- Top plate of a steered wheel's yoke: it joins the slewing ring above to the suspension below.
- Datum: steering axis; x along the wheel, vines toward −y.
- Ring, on top: centring diameter 300, eight M12 screws from below on 270 (first at 22.5°), 8 mm dowel at (0, 135).
- Cables pass down the axis through a 50 mm grommet.
- Guide rods, below: M16 bolts from above at (−120, −240) and (250, −240).
- Spring strut, below: centre (0, −205), 40 mm washer to pass, M8 screws 32 either side along x; thrust 5.7 kN.
- Steering stop, on top: radius 164 to 190, from 0 to 30°; 8.5 kN.
- Sensor visor: M6 at (195, −120), (195, −200), (255, −165).
- Side load at the tyre: 4.5 kNm at the ring's seat.
- Walls and a floor below close the yoke to a box.
- 120 a year.

The ring's moment pulls on the worst screw with about 4 × 4,500 / (8 × 0.27) = 8 kN, and the ring needs a flat seat. I choose 15 mm S355: it is laser cut with its outline and holes, and welds straight to the walls.

Welding pulls it, so the ring's seat is milled afterwards. This is a recess 3 mm deep, from 222 to 300.1 mm across, which centres the ring with 0.1 mm of play and leaves 12 mm under it. The dowel hole is reamed and the visor's holes are tapped at that stage too.

The outline, 466 × 453 mm, follows the ring on one side and reaches out to the rods on the other. A corner at (175, 106) carries the steering stop, which would otherwise overhang. The strut's hole is 43 mm, so its 40 mm washer passes. Three 6.6 mm holes hold the yoke in its fixture.

The model, in CadQuery:

```python
"""Mirrored yoke plate."""

import cadquery as cq

CLEAR = {4: 4.5, 5: 5.5, 6: 6.6, 8: 9, 10: 11, 12: 13.5, 14: 15.5, 16: 17.5, 20: 22}
GROMMET_D = 50
PLATE_T = 15
OUTER_PCD = 270
RING_BOLTS = 8
RACE_D = 230
RING_D = 300
RING_SEAT = 3
RING_DOWEL = (0, -OUTER_PCD / 2)
OUTER_SEAT = (RACE_D - 8, RING_D + 0.1)
YOKE_TOOLING = [(-110, 150), (150, 100), (0, -80)]
ROD_XS = (-120, 250)
ROD_Y = 240
SOCKET_D = 70
COLUMN_Y = 205
CUP_SCREW_XS = (-32, 32)
VISOR_SCREWS = [(195, 120), (195, 200), (255, 165)]
BOSS_D = 40

SKIRT_XS = (ROD_XS[0] - SOCKET_D / 2, ROD_XS[1] + SOCKET_D / 2)
rear, front = SKIRT_XS[0] - 13, SKIRT_XS[1] + 13

yoke_blank = (
    cq.Workplane("XY")
    .polyline([(rear, 285), (rear, -72), (-70, -168), (72, -168), (175, -106), (front, 130), (front, 285)])
    .close()
    .extrude(PLATE_T)
    .edges("|Z")
    .fillet(20)
    .faces(">Z")
    .workplane(origin=(0, 0, PLATE_T))
    .pushPoints([(0, 0)])
    .hole(GROMMET_D)
    .polarArray(OUTER_PCD / 2, 180 / RING_BOLTS, 360, RING_BOLTS)
    .hole(CLEAR[12])
    .pushPoints([RING_DOWEL])
    .hole(8)
    .pushPoints([(x, ROD_Y) for x in ROD_XS])
    .hole(CLEAR[16])
    .pushPoints([(0, COLUMN_Y)])
    .hole(BOSS_D + 3)  # room for the strut's nut
    .pushPoints([(x, COLUMN_Y) for x in CUP_SCREW_XS])
    .hole(CLEAR[8])
    .pushPoints(VISOR_SCREWS)
    .hole(6)
    .pushPoints(YOKE_TOOLING)
    .hole(CLEAR[6])
)

ring_seat = (
    cq.Workplane("XY", origin=(0, 0, PLATE_T - RING_SEAT))
    .circle(OUTER_SEAT[1] / 2)
    .circle(OUTER_SEAT[0] / 2)
    .extrude(2 * RING_SEAT)
)

result = yoke_blank.mirror("XZ").cut(ring_seat)
```
